Roller journal for the rolling mast carriage of a reach truck; four per truck, 480 a year.

It stands out from a 25 mm steel side plate with a 50 mm hole through it; measure from that plate's outer face. At the two front journals a 12 mm plate lies against the back of the side plate and covers 5 mm of the hole at one side. The roller has a 50 mm bore and is 37 mm wide. It runs in a channel whose web is 49 mm from the plate, and should end 0.5 mm short of that web. A 1.5 mm shim ring, 50 × 62 mm, lies behind the roller so that fitters can correct the side play.

The worst load is 43 kN across the axis at the roller's mid-width, repeated at every stacking cycle. The joint to the plate must never loosen, and the journal itself need not come off.

Since the journal never has to come off, I weld it in; that points to S355, which welds readily, turned from bar.

The spigot, 65.92 mm across, goes right through the 25 mm plate. A 50 mm hole is too small for it, so I ask the plate's designer for a 66 mm hole, bevelled 12 mm deep at 45° from both faces, which makes its mouths 90 mm wide. The joint is welded right through; the first side's root is ground out before the second side is welded. The spigot has 0.08 mm of play in the hole, so the weld takes the side force and its moment.

There is no shoulder against the plate and only 1 mm of hole to guide the stub, so both are laid with their backs on a flat table and tacked there; the stub then stands square and its end 48 mm out. At the two front journals the back weld must be made and ground flush before the 12 mm plate goes on.

In front the spigot runs on for 10 mm as a collar: 10 + 1.5 + 37 = 48.5 mm, which leaves the 0.5 mm to the web. It is also the shoulder that the shim rests on. The seat is 50.03 mm, a light press in the roller's bore, and ends 0.5 mm inside the roller's face so that it cannot rub on the web.

At the collar's front the load acts 20 mm out. The seat sees 43,000 × 20 / 12,290 = 70 MPa there, low enough for repeated loading in the bar itself.

The weld sets the spigot's size. At the plate's face the load acts 30 mm out, and a 50 mm spigot with a fillet round a 66 mm collar is too weak for it. The largest fillet that a 10 mm collar can take has a 7 mm throat. Alone it sees 43,000 × 30 / 23,950 = 54 MPa from bending and 43,000 / 1,451 = 30 MPa from the side force, together 61 MPa; a back weld's help only brings that down to about 50 MPa. Handbooks allow such a fillet 36 MPa for two million cycles. The 65.92 mm spigot sees 43,000 × 30 / 28,120 = 46 MPa at the weld, where a full-penetration weld may see 71 MPa.

CAD program (FreeCAD, mm):

```python
"""Reach stub."""

import FreeCAD as App
import Part
from FreeCAD import Vector

TIGHT = 0.03
PLATE = 25
ROLLER_W = 37
SHIM = 1.5
STUB_D = 50
SPIGOT_D, STUB_PLAY = 66, 0.08  # the plate's hole, bevelled from both faces; the stub is welded right through it
REACH_COLLAR = 10


def turned(points):
    """A turned piece, from the (diameter, z) corners of half its section."""
    corners = [Vector(d / 2, 0, z) for d, z in points]
    section = Part.Face(Part.makePolygon(corners + corners[:1]))
    return section.revolve(Vector(0, 0, 0), Vector(0, 0, 1), 360)


collar = REACH_COLLAR
wall = PLATE

end, d, spigot = collar + SHIM + ROLLER_W - 0.5, STUB_D + TIGHT, SPIGOT_D - STUB_PLAY
result = turned([(0, -wall), (spigot, -wall), (spigot, collar), (d, collar), (d, end - 1), (d - 2, end), (0, end)])
Part.show(result)
```
